The ankle of a 59 kg walking robot pitches on the shank and carries the drive that rolls the foot. This is the body between them. Datum: the point where both axes cross.

- Shank: two taper roller bearings of 30 mm bore, in a boss from 32 to 64 mm outboard. Next to them, from 65 to 79 mm, sits a lever that must turn with the block. Its rod pulls with up to 8 kN at 85 mm, for 204 N m. A sealing ring of 0.3 mm sheet lies on each side of the bearing pair, clamped to the cone. A 7 mm end plate, with six M3 on 18 mm, clamps lever, rings and cones against the block.
- Roll drive: drum 56 mm across, output forward, mounting face 20 mm ahead. Pilot 42 mm, eight M2.5 on 50 mm. The drum reaches 52 mm behind the datum.
- Output link of that drive: begins 27 mm ahead.
- Heel bracket: a plain bush of 60 mm bore, from 36 to 46 mm behind, in which the block rolls by 30 degrees each way.

Halls at 5 to 35 °C. Forty a year, for both feet.

Drum and pitch shaft cross, so there is no depth for a pressed-in shaft: only 2.75 mm of wall lies between the drum's bore and the cheek under the shaft's middle. The shaft is therefore milled in one with the body, from 7075-T6.

It is a 30 mm journal for both bearings, then an eight-lobed spline for the lever. The spline keeps a solid 25 mm root. At 8 kN, 21 mm out, with 204 N m of torque, that root sees about 160 MPa before notch effects, so it blends into the journal with a 2 mm radius. Its end has six M3 threads to clamp lever and bearings.

The body is a 62 mm sleeve with a 56.5 mm bore, open at the rear for the drum. A 6 mm front wall takes the mounting screws and leaves 1 mm to the output link. The rear end is a 59.8 mm journal for the heel bush, with 0.2 mm of play for a plastic bush that shrinks in the cold.

Top and bottom are alike, so the block fits either foot turned over.

The part in build123d (millimetres):

```python
"""Ankle block."""

import math
from collections import namedtuple
from dataclasses import dataclass
from build123d import *

FOOT_Y = -74  # the foot's middle lies inboard of the hip centre
LEAD = 0.5  # lead-in chamfer of bores and spigots
SLIP = 0.04  # play of pilots and bonded seats, off the shaft
BOND = 0.02  # play of outer rings, which are set in retaining compound, and of journals that slide into their bearing
Thread = namedtuple("Thread", "pitch head clear sink key")
METRIC = {
    2: Thread(0.4, 3.8, 2.2, 4.3, 1.5), 2.5: Thread(0.45, 4.5, 2.9, 5.2, 2), 3: Thread(0.5, 5.5, 3.4, 6.2, 2.5), 4: Thread(0.7, 7, 4.5, 7.6, 3),
    5: Thread(0.8, 8.5, 5.5, 9.5, 4), 6: Thread(1, 10, 6.6, 11, 5), 8: Thread(1.25, 13, 9, 14, 6),
}
Bearing = namedtuple("Bearing", "code bore outer width split grams")
B6803 = Bearing("6803", 17, 26, 5, 19.9, 8)
B6800 = Bearing("6800", 10, 19, 5, 12.9, 5)
B32906 = Bearing("32906", 30, 47, 12, 37, 74)
NILOS = 0.3  # the sheet of the sealing ring that is clamped to a cone and rubs on its cup
SIDE = Plane((0, 0, 0), (1, 0, 0), (0, 1, 0))  # x, distance down; along y
FRONT = Plane.YZ  # y, z; along x
X, Y, Z = Vector(1, 0, 0), Vector(0, 1, 0), Vector(0, 0, 1)
UP = (Align.CENTER, Align.CENTER, Align.MIN)
CUT = Mode.SUBTRACT


def frame(origin, along, across=None):
    """A place whose z points along the given way."""
    return Location(Plane(origin, across or (Z if abs(along.X) > 0.5 else X), along))


def polar(radius, angle):
    return radius * math.cos(math.radians(angle)), radius * math.sin(math.radians(angle))


def span(start, end):
    """The ends of the straight line that runs from one circle (x, y, r) to the next."""
    (x0, y0, r0), (x1, y1, r1) = start, end
    way = math.degrees(math.atan2(y1 - y0, x1 - x0) - math.acos((r0 - r1) / math.hypot(x1 - x0, y1 - y0)))
    return Vector(x0, y0) + Vector(polar(r0, way)), Vector(x1, y1) + Vector(polar(r1, way))


def belt(*circles):
    """The outline drawn taut, anticlockwise, round circles (x, y, r); a negative r is a hollow that it bends into."""
    spans = [span(*pair) for pair in zip(circles, circles[1:] + circles[:1])]
    with BuildSketch() as sketch:
        with BuildLine():
            for (a, b), (c, _) in zip(spans, spans[1:] + spans[:1]):
                Line(a, b)
                if (c - b).length > 1e-6:
                    TangentArc(b, c, tangent=b - a)
        make_face()
    return sketch.sketch


def polygon(*corners):
    """A polygon through (x, y) or (x, y, fillet radius)."""
    with BuildSketch() as sketch:
        Polygon(*[c[:2] for c in corners], align=None)
        for x, y, r in (c for c in corners if len(c) == 3):
            fillet(sketch.vertices().sort_by_distance((x, y, 0))[0], r)
    return sketch.sketch


def disc(d, x=0, y=0):
    with BuildSketch() as sketch:
        with Locations((x, y)):
            Circle(d / 2)
    return sketch.sketch


def pad(sketch, plane, start, end, mode=Mode.ADD, edge=0):
    """Extrudes a sketch between two levels of a plane, with both rims chamfered by edge."""
    with BuildPart(mode=Mode.PRIVATE) as slab:
        extrude(plane.offset(start) * sketch, amount=end - start, dir=plane.z_dir)
        if edge:
            chamfer([e for face in slab.faces().filter_by(plane) for e in face.edges()], edge)
    add(slab.part, mode=mode)


def chamfered(profile):
    """A lathe profile of (diameter, z) or (diameter, z, chamfer), as points (radius, z)."""
    points = [Vector(p[0] / 2, p[1]) for p in profile]
    out = []
    for before, here, after, given in zip(points[-1:] + points, points, points[1:] + points[:1], profile):
        out += [here + (other - here).normalized() * given[2] for other in (before, after)] if len(given) == 3 else [here]
    return [(p.X, p.Y) for p in out]


def turn(profile, at=Location(), mode=Mode.ADD):
    """Revolves a lathe profile about the z of a place."""
    with BuildPart(mode=Mode.PRIVATE) as body:
        revolve(Plane.XZ * polygon(*chamfered(profile)), Axis.Z)
    add(at * body.part, mode=mode)


def bore(at, d, depth):
    """A bore with a lead-in, down from the face on which the place lies."""
    turn([(0, 0), (d + 2 * LEAD, 0), (d, -LEAD), (d, -depth), (0, -depth)], at, CUT)


def spigot(at, d, height):
    turn([(0, 0), (d, 0), (d, height, LEAD), (0, height)], at)


def holes(places, d, z0, z1):
    with Locations([at * Pos(0, 0, min(z0, z1)) for at in places]):
        Cylinder(d / 2, abs(z1 - z0), align=UP, mode=CUT)


def circle_of(count, pcd, z=0, start=None):
    """Places on a bolt circle; none lies on +x unless start says so."""
    return [Pos(*polar(pcd / 2, (180 / count if start is None else start) + 360 * k / count), z) for k in range(count)]


@dataclass
class Bolts:
    """A set of cap screws. The places lie in the tapped face, with z toward the heads, which bear at grip."""

    d: float
    length: float
    grip: float
    places: list

    @property
    def depth(self):
        """The tap goes a pitch and a half past the tip."""
        return math.ceil(2 * (self.length - self.grip) + 3 * METRIC[self.d].pitch) / 2

    def at(self, place):
        return Bolts(self.d, self.length, self.grip, [place * p for p in self.places])

    def mirrored(self):
        """The same screws on the left side."""
        flip = lambda v: Vector(v.X, -v.Y, v.Z)
        return Bolts(self.d, self.length, self.grip, [frame(flip(p.origin), flip(p.z_dir), flip(p.x_dir)) for p in map(Plane, self.places)])

    def clear(self, top=0):
        """The clearance holes, counterbored from top."""
        holes(self.places, METRIC[self.d].clear, 0, self.grip)
        if top > self.grip:
            holes(self.places, METRIC[self.d].sink, self.grip, top)

    def tap(self, through=0):
        """The threads; a blind one is drilled two pitches deeper."""
        holes(self.places, self.d, 0, -(through or self.depth))
        if not through:
            holes(self.places, self.d - METRIC[self.d].pitch, 0, -self.depth - 2 * METRIC[self.d].pitch)

    def threads(self):
        return [{"male": False, "d": self.d, "pitch": METRIC[self.d].pitch, "from": list(p.position), "to": list((p * Pos(0, 0, -self.depth)).position)} for p in self.places]


Connector = namedtuple("Connector", "name w l high pins contacts grip", defaults=[7])
SIGNAL_PINS = (1.3, 0.9, 0.8), (1.3, -0.9, 0.8), (-1.3, 0, 0.8)  # the bus pair and the stop line
LIGHT = Connector("light", 5.4, 14, 6.5, ((0, 4.2, 1.9), (0, -4.2, 1.9), *SIGNAL_PINS), "2 power contacts for 2 x 2.5 mm2 and 3 signal contacts, 80 V, 30 A")
RATIO, EFFICIENCY = 100, 0.7
BOARD = 1.6
OUTPUT_RING = 2.5  # the output bearing's inner ring stands this far above the mounting face
REGISTER = 4  # the housing's spigot in the gear unit
REAR_SPIGOT, REAR_FLANGE, CAP_SPIGOT = 2.5, 2, 1.5
FLANGE = 3


@dataclass(frozen=True)
class Tail:
    """What the modules of one family share behind the gear."""

    name: str
    bearing: Bearing  # of the motor shaft
    seat: float  # shaft under wave generator and brake hub
    flat: float
    seal: tuple  # outer diameter, width
    tail: Bearing  # of the output tube
    bore: float
    spigot: float  # pilot of the output flange
    brake: tuple  # diameter, length, N m, grams
    posts: tuple  # board screws: count, thread, length, circle
    board: float
    room: float  # for parts behind the board
    floor: float  # of the cap
    socket: float  # radius at which the socket stands
    lead: tuple  # the motor leads' sleeve: radius at which it stands, diameter, bore; and the diameter of a lead
    magnet: tuple  # the motor's encoder ring: bore, diameter, thickness; and the radius at which the sensors stand
    phases: tuple  # where the motor leads are soldered in: radius, pitch, hole
    gap: float  # between brake and board
    plug: Connector
    gap_pad: tuple = None  # free thickness, and degrees round the axis


SMALL = Tail("small", B6803, 16, 0.6, (23, 3), B6800, 8, 16, (38.5, 8, 0.7, 52), (3, 2, 18, 34), 45, 4, 1.5, 17.8, (20.8, 3.5, 2.5, 1.1), (14, 29, 2, 11.2), (20.2, 4.8, 1), 3.9, LIGHT, (4.5, 56))


@dataclass(frozen=True)
class Module:
    name: str
    tail: Tail
    d: float  # over the gear unit
    body: float  # over the motor
    size: int  # of the strain wave gear: its pitch circle in tenths of an inch
    rollers: float  # width of the output bearing
    gear: float  # length of the gear unit
    cup: float  # length of the flexspline with its boss: that of the flat catalogue series, over a quarter of its diameter
    nest: float  # the motor's front bearing stands this far forward, inside the wave generator
    pilot: float
    race: float
    plate: float  # thickness of the link under the mounting screws
    mount: tuple  # screws: count, thread, length, circle
    output: tuple  # screws: count, thread, length, circle, grip in the link
    ties: tuple  # screws through the cap: count, thread, length, circle
    flange: tuple  # screws of the housing's flange, where it has one
    dowel: float
    motor: tuple  # stator diameter, stack, end winding, air gap diameter, rotor bore
    torque: float  # of the motor, N m
    amps: float  # rms at that torque; so wound, the motor's back EMF between two leads peaks under 40 V at full speed
    rating: tuple  # rated and peak N m, degrees a second
    grams: tuple  # circular spline, outer ring, inner ring, flexspline, wave generator, stator, rotor

    # Levels along the axis, from the output back to the cap
    face = property(lambda m: m.plate + 1)
    register = property(lambda m: -m.gear + REGISTER)
    boss = property(lambda m: m.register + 1 + m.cup)
    band = property(lambda m: m.register + 1 + round(m.teeth / 9))
    seal = property(lambda m: m.register + m.nest)
    nose = property(lambda m: m.seal + m.tail.seal[1])
    front_bearing = property(lambda m: m.seal - 1.5)
    wall = property(lambda m: m.front_bearing - m.tail.bearing.width)
    stack = property(lambda m: m.wall - 1 - m.motor[2])
    mouth = property(lambda m: m.stack - m.motor[1] - m.motor[2] - 1 - REAR_SPIGOT)
    rim = property(lambda m: m.mouth - REAR_FLANGE)
    rear = property(lambda m: m.rim - CAP_SPIGOT)
    rear_bearing = property(lambda m: m.rear + 1 + m.tail.bearing.width)
    brake = property(lambda m: m.rear - m.tail.brake[1])
    board = property(lambda m: m.brake - m.tail.gap - BOARD)
    floor = property(lambda m: m.board - m.tail.room)
    cap = property(lambda m: m.floor - m.tail.floor)
    end = property(lambda m: m.floor - m.tail.tail.width - 1 if m.tail.tail else m.cap)
    teeth = property(lambda m: m.size * 2.54)
    boss_d = property(lambda m: round(0.6 * m.teeth))
    recess = property(lambda m: max(math.ceil(m.teeth + 1.5), m.motor[0] + 1 if m.nest else 0))
    hub = property(lambda m: -m.rollers - 2.5)
    groove = property(lambda m: m.hub - 2)
    plug = property(lambda m: m.board - m.tail.plug.high)
    tie_heads = property(lambda m: m.tie_bolts().places[0].position.Z - m.tie_bolts().grip)
    peak_amps = property(lambda m: m.amps * m.rating[1] / (EFFICIENCY * RATIO * m.torque))

    def mount_bolts(m):
        count, d, length, pcd = m.mount
        return Bolts(d, length, m.plate - d, circle_of(count, pcd))

    def output_bolts(m, longer=0):
        count, d, length, pcd, grip = m.output
        return Bolts(d, length + longer, m.face - OUTPUT_RING + grip + longer, circle_of(count, pcd, OUTPUT_RING))

    def tie_bolts(m):
        count, d, length, pcd = m.ties
        tapped, engaged = (m.mouth, 2 * d) if m.flange else (-m.gear, 2 * d + m.nest)
        return Bolts(d, length, length - engaged, [p * Rot(X=180) for p in circle_of(count, pcd, tapped)])

    def flange_bolts(m):
        count, d, length, pcd = m.flange
        return Bolts(d, length, FLANGE, [p * Rot(X=180) for p in circle_of(count, pcd, -m.gear)])

    def board_bolts(m):
        count, d, length, pcd = m.tail.posts
        return Bolts(d, length, m.rear - m.board, [p * Rot(X=180) for p in circle_of(count, pcd, m.rear)])

    def dowel_at(m):
        return Pos(m.output[3] / 2, 0, 0)


E = Module("E", SMALL, 56, 56, 17, 9, 25, 12.5, 3, 42, 38, 6, (8, 2.5, 8, 50), (8, 3, 12, 32, 3.5), (4, 2, 50, 51.5), None, 2, (47, 14, 3, 33, 24), 0.37, 6, (24, 54, 450), (36, 86, 68, 21, 30, 100, 40))


def carry(m, at, sleeve=0):
    """Seats a module in a link: pilot bore, sunk screws, and the room in a sleeve of that length."""
    if sleeve:
        bore(at * Pos(0, 0, -sleeve) * Rot(X=180), m.d + 0.5, sleeve)
    bore(at * Rot(X=180), m.pilot, m.plate)
    m.mount_bolts().at(at).clear(m.plate)


E_RING = 62


def trunnion(y0, y1, d, drive, screw, blend=0):
    """A journal, the outline that drives the lever, which is bonded on it, a blend between the two, and threads for the end screws."""
    end = screw.places[0].position.Y
    with BuildPart(mode=Mode.PRIVATE) as stem:
        pad(disc(2 * d), SIDE, y0, y1)
        pad(drive(SLIP), SIDE, y0, end, edge=LEAD)
        if blend:
            fillet(stem.faces().filter_by_position(Axis.Y, y1 - 0.01, y1 + 0.01)[0].inner_wires().edges(), blend)
        pad(disc(d), SIDE, y0 + LEAD, end, Mode.INTERSECT)
        pad(disc(d), SIDE, y0, y1)
    add(stem.part)
    screw.tap()


SHANK_Y = -32, -10
ANKLE_LEVER_T = 14
ANKLE_LOBES, ANKLE_BLEND = (8, (12.2, 2.6), (15.6, 3.1)), 2
ANKLE_CHEEK = 20
PIVOT_RIB = 8  # between the cups at the ankle; the spacer between two cones is turned to leave no play
ANKLE_BOSS = SHANK_Y[1] - 2 * B32906.width - PIVOT_RIB, SHANK_Y[1]
ANKLE_Y = [y - FOOT_Y for y in ANKLE_BOSS]  # its faces, from the ankle centre
ANKLE_STEP = ANKLE_Y[1] + NILOS / 2  # where the journal ends and the spline begins
ANKLE_ROLL_SEAT = frame((-20, 0, 0), -X, Z)
WASHER_T = 7
END_PLATE_CIRCLE = (6, 18)
ANKLE_BOLTS = Bolts(3, 14, WASHER_T + LEAD, circle_of(*END_PLATE_CIRCLE)).at(frame((0, ANKLE_Y[1] + ANKLE_LEVER_T + LEAD, 0), Y))
HEEL_X, HEEL_BUSH = 36, (60, 65, 10)
HEEL_PLAY = 0.2  # off the journal: the acetal bush shrinks toward it in the cold


def ankle_spline(play=0):
    count, (tip, lobe), (root, hollow) = ANKLE_LOBES
    return belt(*[circle for k in range(count) for circle in ((*polar(tip, 360 * k / count), lobe - play / 2), (*polar(root, 360 * (k + 0.5) / count), -hollow - play / 2))])


seat, rear, side = ANKLE_ROLL_SEAT.position.X, ANKLE_CHEEK, ANKLE_Y[0] - 1
journal, _, width = HEEL_BUSH
with BuildPart() as block:
    pad(belt((0, 0, E_RING / 2), (side, -ANKLE_CHEEK, 0), (side, ANKLE_CHEEK, 0)), FRONT, seat - E.plate, rear)
    pad(disc(E_RING), FRONT, rear, HEEL_X - 1)
    spigot(frame((HEEL_X - 1, 0, 0), X), journal - HEEL_PLAY, width + 1 + LEAD)
    pad(disc(B32906.split - 1), SIDE, side, ANKLE_Y[0] - NILOS)  # clamps the sealing ring to the cone
    trunnion(ANKLE_Y[0] - NILOS, ANKLE_STEP, B32906.bore - BOND, ankle_spline, ANKLE_BOLTS, ANKLE_BLEND)
    carry(E, ANKLE_ROLL_SEAT, HEEL_X + width + LEAD - seat)

result = block.part
```
